A classroom robot's gripper picks up small wooden or foam cubes with hard, flat fingers. This part gives a fingertip its grip.

- Datum: the middle of the part's mouth, its axis pointing in along the finger.
- Finger: two layers, each 3 mm thick, with a 3 mm gap.
- Each layer's end is bent. A 4.6 mm wide limb enters 0.9 mm to one side of the axis and runs to a knee 5.7 mm deep and 0.95 mm to the other side. A 3.6 mm limb then returns to a round end, centred 11.9 mm deep and 1.4 mm off the axis.
- Cubes: 15 to 30 mm, up to 20 g, touched at varying angles.
- Force at the tip: up to 2.5 N.
- It is pushed on by hand, stays on in use, and is replaced when worn.
- 4,000 a year.

Grip and a push-on fit both call for something soft, so the cap is moulded in TPE.

It has a separate pocket for each finger layer, 14 mm deep and 6.6 mm wide at the mouth. The bent end touches the pocket's sides at mouth, knee and tip, which keeps the cap from rocking. In thickness the pocket narrows from 3.0 mm at the mouth to 2.4 mm at its floor. It slips on easily, then wedges on the 3 mm layer; no glue is needed, and a worn cap pulls off.

The outer walls are 1.2 mm, making the cap 11.4 x 9 mm at the mouth. They thin to 0.6 mm at its four corners, which are rounder than those of the pockets. Beyond the pockets a solid nose adds 3 mm. It is domed, with blended edges, so that a cube meets a rounded surface at any finger angle. All sides have draft toward the mouth, where the mould parts and the core draws out.

CAD program (CadQuery, mm):

```python
"""Finger cap. A pocket for each layer of the finger, which bears in it at mouth, knee and tip, and wedges its sides apart."""

import math
import cadquery as cq

T = 3
FINGER_GAP = 3
CAP_L, CAP_W, CAP_CORNER, CAP_WALL, CAP_NOSE, CAP_DRAFT = 14, 6.6, 3.2, 1.2, 3, 0.6
CAP_DOME_R, CAP_BLEND = 7, 2.4
CAP_WEDGE = 1.2  # degrees a side: a pocket has the finger's thickness at its mouth, and 0.6 less at its floor
CAP_SHIFT = 1e-6  # of the nose end, sideways: lofts the corners as splines, not cones, which the blend needs


def drafted_block(width, depth, corner, length, side_draft=CAP_DRAFT, shift=0):
    sections = []
    for z, y in ((0, 0), (length, shift)):
        narrower, less = [math.tan(math.radians(draft)) * z for draft in (side_draft, CAP_DRAFT)]
        section = cq.Sketch().rect(width - 2 * narrower, depth - 2 * less).vertices().fillet(corner - less)
        sections.append(section.moved(cq.Location(cq.Vector(0, y, z))))
    return cq.Workplane("XY").placeSketch(*sections).loft(ruled=True)


# the domed nose
dome = (
    cq.Workplane("XZ")
    .lineTo(CAP_DOME_R, 0)
    .lineTo(CAP_DOME_R, CAP_L + CAP_NOSE - (CAP_DOME_R - 0.5))
    .tangentArcPoint((0.5, CAP_L + CAP_NOSE), relative=False)
    .lineTo(0, CAP_L + CAP_NOSE)
    .close()
    .revolve(360, (0, 0, 0), (0, 1, 0))
)

cap = (
    drafted_block(
        2 * (T + CAP_WALL) + FINGER_GAP, CAP_W + 2 * CAP_WALL, CAP_CORNER, CAP_L + CAP_NOSE, shift=CAP_SHIFT
    )
    .intersect(dome)
    .faces("%REVOLUTION")
    .edges("%BSPLINE")
    .fillet(CAP_BLEND)
)

pocket = drafted_block(T, CAP_W, 0.6, CAP_L, CAP_WEDGE)
for side in (-1, 1):
    cap = cap.cut(pocket.translate((side * (T + FINGER_GAP) / 2, 0, 0)))

result = cap
```
